Hold down a 19 kg battery in a robot's base. Two of these parts span it, and the battery must still slide out endways beneath them.

From the centre of the battery's underside on the floor plate: the battery is 300 mm wide across your part and 200 mm high. The floor has M4 threads 164 mm to each side, in two rows that lie 70 mm endways from the centre, one row for each part. Bulkheads stand 175 mm to each side. On top of the battery goes a 260 mm long, 30 mm wide foam pad with a slippery face, 6 mm thick when free; your part should squeeze it to 4 mm. Other parts stop the battery endways.

The base may hang tilted by 15° from a hoist, which pushes the battery sideways with 48 N in all. Dry interior; 40 a year.

The battery slides, so the part has to be a bridge with a fixed height, not something pulled tight. It is a 30 mm wide strip of 2 mm S235, laser-cut and bent four times, feet first, then zinc-plated.

The underside of the bridge is at 204 mm: battery plus foam squeezed to 4 mm. That presses the battery down without locking it. Each leg stands 0.5 mm off the battery's side and guides it on the way in.

The strip alone would be too springy to hold the foam at 4 mm. Soft foam squeezed that far pushes back with about 10 kPa, which is 78 N on 260 × 30 mm and would bow the 2 mm strip up by about 3 mm. The two would settle with the foam still over 5 mm thick in the middle. So a 12 × 6 mm steel bar, 280 mm long, is welded flat along the top of the bridge after bending and before plating, with five 10 mm stitches on alternate sides, as a full seam would warp the strip; the bow is then about 0.2 mm. The bar is no higher because a cable crosses 8.5 mm above the bridge; that leaves 2.5 mm between them.

The feet are 20 mm long, with 4.5 mm holes over the threads, and end 2.5 mm short of the bulkheads.

Tilted, each strap takes 24 N. If one leg carried it alone at half height, the bend would see 24 × 100 / 20 mm³ = 120 MPa, about half of yield.

The part in OpenSCAD (millimetres):

```openscad
// Battery strap. The origin is on the floor plate in the middle of the strap, 70 mm endways from the battery's centre.

$fn = 96;

SKIN = 2;
BATTERY = [300, 240, 200];
STRAP_W = 30;
STRAP_FOOT = 20;
FOAM = 4;
BAR = [280, 12, 6];  // keeps the bridge from bowing under the foam's push
CLEAR_M4 = 4.5;
SIDES = [-1, 1];
eps = 0.01;

side = BATTERY[0] / 2 + 0.5;
top = BATTERY[2] + FOAM;
foot = side + SKIN + STRAP_FOOT;
low = top + SKIN;
spare = 20;  // runs past the feet and the floor, trimmed off in the profile

// Everything under the strap's upper face, with its bends rounded.
module hat() {
    offset(r = 2 * SKIN) offset(delta = -2 * SKIN)
        offset(r = -SKIN) offset(delta = SKIN)
            union() {
                translate([-foot - spare, -spare])
                    square([2 * (foot + spare), spare + SKIN]);
                translate([-side - SKIN, -spare])
                    square([2 * (side + SKIN), spare + low]);
            }
}

module strap_profile() {
    intersection() {
        difference() {
            hat();
            offset(r = -SKIN) hat();
        }
        translate([-foot, 0])
            square([2 * foot, low + spare]);
    }
}

module strap() {
    difference() {
        union() {
            rotate([90, 0, 0])
                linear_extrude(STRAP_W, center = true)
                    strap_profile();

            // stitch-welded after bending
            translate([-BAR[0] / 2, -BAR[1] / 2, low - SKIN / 2])
                cube([BAR[0], BAR[1], BAR[2] + SKIN / 2]);
        }

        for (a = SIDES)
            translate([a * (BATTERY[0] / 2 + 4 + STRAP_FOOT / 2), 0, -eps])
                cylinder(d = CLEAR_M4, h = SKIN + 2 * eps);
    }
}

strap();
```
